An indoor robot has a thin plastic front cover, and this part carries it on the chassis. Technicians take cover and part off together, from the sides. Datum: midway between the drive wheels, x forward, y left, z up from the floor, in mm.

- Chassis walls: outer faces at y ±96, ending at x 290. Each has M5 nuts at x 215, z 292 and 328.
- The cover's inner face is crowned. At z 310 it lies at x 336 in the middle and x 325 at y ±100, and it leans back as it rises.
- The cover is 3 thick and weighs about 0.3 kg. Screw heads must not show on it.
- Free height: z 235 to 375.
- Load: 100 N on the cover from any side. Assume one wall takes it all.
- 100 a year, with no money for a mould.

The cover may show no screws, so the part is bonded inside it and screwed to the walls. It is a band with two arms. The band is 6 mm thick, 60 mm high and 252 mm wide, and follows the cover's inner face, which gives about 15,000 mm² of glue area. The arms lie flat against the walls' outer faces and reach back to x 205. Two 5.5 mm holes in each take M5 screws driven from the side.

The band's outer face curves two ways. Printing it from nylon powder costs nothing extra for that, while machining or moulding it would at 100 a year.

Each arm is 8 mm thick. If one takes the whole 100 N sideways, the lever from its screws to the band is about 104 mm, and the stress across the screw holes is 100 × 104/523 = 20 MPa. PA12 stands roughly twice that.

CAD program (build123d, mm):

```python
"""Front mount."""

import functools
import math
from build123d import *

SIDES = (1, -1)  # left, right
CLEAR = {3: 3.4, 4: 4.5, 5: 5.5, 6: 6.6, 8: 9}  # ISO 273 clearance holes
COVER_WALL = 3
COVER_TOP = 382
SIDE_Y = 244
SIDE_HALF, SIDE_WAIST, SIDE_ARC_R = 245, 200, 390  # the side cover's ends are arcs, farthest out at its waist
SLOT_HIGH = 222
SEAM = 1
CREASE_R = 25
LIP_H = 10
TRIM = 0.1
FRONT_FORM = (SLOT_HIGH, COVER_TOP - 2 * TRIM, SEAM, 184, SIDE_WAIST, 310, 680, 345, 1000)
FRONT_MOUNT_Z, FRONT_MOUNT_H, FRONT_MOUNT_X, MOUNT_T = 310, 60, 215, 8
SHEET = 3
WALL_Y = 93
WALL_OUT = WALL_Y + SHEET


def sag(offset, radius):
    return radius - math.sqrt(radius ** 2 - offset ** 2)


def side_edge(z):
    """How far the side cover reaches from the axle at height z."""
    return SIDE_HALF - sag(z - SIDE_WAIST, SIDE_ARC_R)


def end_plan(form, z, lip=0, wall=0):
    """The plan of an end cover at height z, with the nose toward +x: two slanted cheeks and a crowned middle."""
    _, _, gap, y, waist, crease, crease_r, nose, nose_r = form
    start = Vector(side_edge(z) + gap + 5, SIDE_Y)
    corner = Vector(crease - sag(z - waist, crease_r) - 0.8 * lip, y - 0.6 * lip)
    far = start + (start - corner) * (30 / (SIDE_Y - corner.Y))
    flip = lambda p: Vector(p.X, -p.Y)
    with BuildSketch() as plan:
        with BuildLine():
            Polyline(corner, far, (80, far.Y + 10), (80, -far.Y - 10), flip(far), flip(corner))
            ThreePointArc(flip(corner), (nose - sag(z - waist, nose_r) - lip, 0), corner)
        make_face()
        fillet(plan.vertices().group_by(Axis.X)[-1], CREASE_R)
        if wall:
            offset(amount=-wall, kind=Kind.INTERSECTION)
    return Plane.XY.offset(z) * plan.sketch.face()


@functools.cache
def end_body(form, wall=0):
    """The upright part of an end cover as a solid, less wall."""
    low, high = form[0], form[1] - LIP_H
    with BuildPart() as upright:
        loft([end_plan(form, low + (high - low) * k / 4, 0, wall) for k in range(5)])
    return upright.part


def lining(form, z, high, half):
    """A band that lies against the inside of an end cover, to be bonded there."""
    with BuildPart() as band:
        with Locations((300, 0, z)):
            Box(200, 2 * half, high)
        add(end_body(form, COVER_WALL + 6), mode=Mode.SUBTRACT)
    return band.part


FRONT_MOUNT_SCREWS = [(FRONT_MOUNT_X, FRONT_MOUNT_Z + s * 18) for s in SIDES]

with BuildPart() as mount:
    add(lining(FRONT_FORM, FRONT_MOUNT_Z, FRONT_MOUNT_H, WALL_OUT + 30))
    with Locations(*[(FRONT_MOUNT_X - 10, s * (WALL_OUT + MOUNT_T / 2), FRONT_MOUNT_Z) for s in SIDES]):
        Box(160, MOUNT_T, FRONT_MOUNT_H, align=(Align.MIN, Align.CENTER, Align.CENTER))
    add(end_body(FRONT_FORM, COVER_WALL), mode=Mode.INTERSECT)
    with BuildSketch(Plane.XZ):
        with Locations(*FRONT_MOUNT_SCREWS):
            Circle(CLEAR[5] / 2)
    extrude(amount=WALL_OUT + MOUNT_T, both=True, mode=Mode.SUBTRACT)

result = mount.part
```
